- Covers the right half of a pen-washing robot and sheds water. One person takes it off for service, leaving the other covers in place.
- Datum: the floor midway between the axles; x right, y to the rear, z up.
- Stands on a ledge at z = 411, whose flat top reaches out to x = 322 at y = 80 and whose side lies at x = 328.
- Meets a raised centre cover, whose edge runs from x = 67 at y = −520 to x = 115 at y = 420, then back in to x = 113 at y = 500. That cover's margin lies underneath, out to x = 135, with its top at z = 1,103.
- A lifting plate, 12 × 40 mm, rises through it at x = 206, y = −5, to z = 1,155.
- A control console stands at the rear top. Its lower rim widens from x = 134 at y = 201 to x = 214 near y = 450, and ends at y = 456.
- One M6 screw holds it at x = 208, y = 489, z = 720, turned 8 degrees outward; a locating foot is glued in at the front.
- Equipment inside reaches x = 315; stay within x = 380.
- 60 a year.

A cover a metre long at 60 a year doesn't pay for an injection mould, so it is vacuum-formed in ABS, 3 mm thick, on a tool that it leaves sideways.

That sets the shape. Roof, front and rear all draw in toward the flank on a 1,500 mm crown, which gives 2.6 degrees of draft at the narrowest part of the seam and more farther out. The flank is barrelled both ways, to 2,650 and 2,000 mm, because a flat 3 mm panel of this size would drum. It reaches x = 334 and clears the equipment by about 8 mm. The ledge sets that size: at y = 80 the wall comes down at x = 318 to 321, on the flat top. A flank 11 mm farther out, at x = 345, would come down at x = 329 to 332, outside the ledge's side. The shell would then stand on its front and rear edges alone, and spray could enter along the flank by a gap of about 3 mm. A 30 mm radius joins roof and flank, so the sheet isn't drawn thin there. At the front this radius begins at about x = 222, behind the locating foot, which reaches x = 233. The foot's designer is asked to cut its glued face back to the curve, by about 2.5 mm at that end.

The trimmed edge runs straight, above the centre cover's margin, with a 1.5 mm gap that opens to about 7 mm at the rear, where that cover narrows. The slot for the lifting plate is 18 × 56 mm, 3 mm clear on each face. A notch open round the console lets the shell rise past the lifting plate and come away alone. The screw's hole is 8.5 mm, to take up forming tolerance.

The part in build123d (millimetres):

```python
"""Right shell."""

import math
from functools import cache
from build123d import *

DECK_Z = 408
WALL = 3
LEDGE_Z = DECK_Z + WALL
ROOF = [(-488, 370), (-518, 520), (-532, 660), (-529, 770), (-496, 852), (-392, 934), (-210, 1034), (-72, 1098), (40, 1125),
        (150, 1131), (260, 1121), (400, 1100), (472, 1066), (498, 960), (503, 720), (498, 530), (486, 370)]
CROWN_R, FLANK_X, FLANK_Y, FLANK_Z, FLANK_PLAN_R, FLANK_R, CREASE_R = 1500, 334, 80, 670, 2000, 2650, 30  # the flank's lower edge ends at x = 321, on the ledge's flat top
SPINE_X = 67
SPINE_Y = -520
SPINE_TAPER = 2.9
SEAM = 1.5
EYE_X = 206
EYE_Y = -5
EYE_T = 12
TIE = (40, 40, 4)
LATCH_X = 208
LATCH_Y = 488.6
LATCH_Z = 720
LATCH_TURN = 8
SHELL_HOLE = 8.5
TOWER_Z = 1060
X = Vector(1, 0, 0)
Z = Vector(0, 0, 1)
CUT = Mode.SUBTRACT
KEEP = Mode.INTERSECT


def seat(at, way, toward=None):
    """A place at a point, its z along way and its x toward the second direction."""
    toward = toward or (X if abs(Vector(way).Z) > 0.9 else Z - Vector(way) * Vector(way).Z)
    return Plane(at, toward, way).location


def both(u, centre=0):
    return (centre - u, centre + u)


def polar(r, angle, centre=(0, 0)):
    return (centre[0] + r * math.cos(math.radians(angle)), centre[1] + r * math.sin(math.radians(angle)))


SIDES = (1, -1)
LATCHES = [seat((s * LATCH_X, LATCH_Y, LATCH_Z), (*polar(1, 90 - s * LATCH_TURN), 0), Z * s) for s in SIDES]


def outline(points):
    """A flat shape through corners (u, v) or (u, v, radius)."""
    face = Face(Wire.make_polygon([p[:2] for p in points]))
    for p in points:
        if len(p) > 2:
            face = face.fillet_2d(p[2], [min(face.vertices(), key=lambda v: (v.center() - Vector(p[:2])).length)])
    return face if face.normal_at().Z > 0 else -face


def oblong(u, v, r=0):
    return outline([(a, b, r)[:3 if r else 2] for a, b in ((u[0], v[0]), (u[1], v[0]), (u[1], v[1]), (u[0], v[1]))])


def block(x, y, z, mode=Mode.ADD):
    add(Solid.make_box(*(abs(b - a) for a, b in (x, y, z)), Plane((min(x), min(y), min(z)))), mode=mode)


def roof_section(x, inset):
    line = Edge.make_spline([Vector(x, y, z) for y, z in ROOF])
    curve = Edge.make_spline([line.position_at(k / 48) + line.tangent_at(k / 48).cross(X) * inset for k in range(49)], parameters=list(range(49)))
    return Face(Wire([curve, Edge.make_line(curve @ 1, curve @ 0)]))


@cache
def hull(inset):
    """The right half of the body, so far inside its skin: a crowned roof that meets a barrelled flank in a soft crease."""
    with BuildPart() as roof:
        loft([roof_section(x, inset + x * x / 2 / CROWN_R) for x in (-380, 0, 380)])
    with BuildSketch(Plane.XZ.offset(-FLANK_Y)) as flank:
        with Locations((FLANK_X - FLANK_R, FLANK_Z)):
            Circle(FLANK_R - inset)
        with Locations((200, FLANK_Z)):
            Rectangle(360, 1000, mode=KEEP)
    axis = Axis((FLANK_X - FLANK_PLAN_R, FLANK_Y, 0), Z)
    with BuildPart() as part:
        revolve(flank.sketch.face().rotate(axis, -25), axis=axis, revolution_arc=50)
        add(roof.part, mode=KEEP)
        block((45 - inset, 400), both(600), (392 - inset, 1200), KEEP)
        fillet([e for e in part.edges() if e.bounding_box().min.X > 150 and e.bounding_box().max.Z > 400], CREASE_R - inset)
    return part.part


SHELL_TRIM = Pos(SPINE_X + SEAM, SPINE_Y, LEDGE_Z) * Rot(0, 0, -SPINE_TAPER)
EYE_SLOT = (both(EYE_T / 2 + 3, EYE_X), both(TIE[0] / 2 + 8, EYE_Y), 4)
SHELL_NOTCH = [(85, 199, 12), (138, 199, 12), (222, 461, 12), (85, 461, 12)]  # round the console, so that a shell lifts off alone


@cache
def make_right_shell():
    with BuildPart() as part:
        add(hull(0), clean=False)
        add(Solid.make_box(400, 1200, 800, Plane((0, -100, 0))).moved(SHELL_TRIM), mode=KEEP, clean=False)
        add(hull(WALL), mode=CUT, clean=False)
        extrude(Pos(0, 0, TOWER_Z) * oblong(*EYE_SLOT), amount=100, mode=CUT, clean=False)
        extrude(Pos(0, 0, TOWER_Z - 20) * outline(SHELL_NOTCH), amount=100, dir=Z, mode=CUT, clean=False)
        add(Solid.make_cylinder(SHELL_HOLE / 2, 20).moved(LATCHES[0] * Pos(0, 0, -10)), mode=CUT, clean=False)
    return part.part


result = make_right_shell()
```
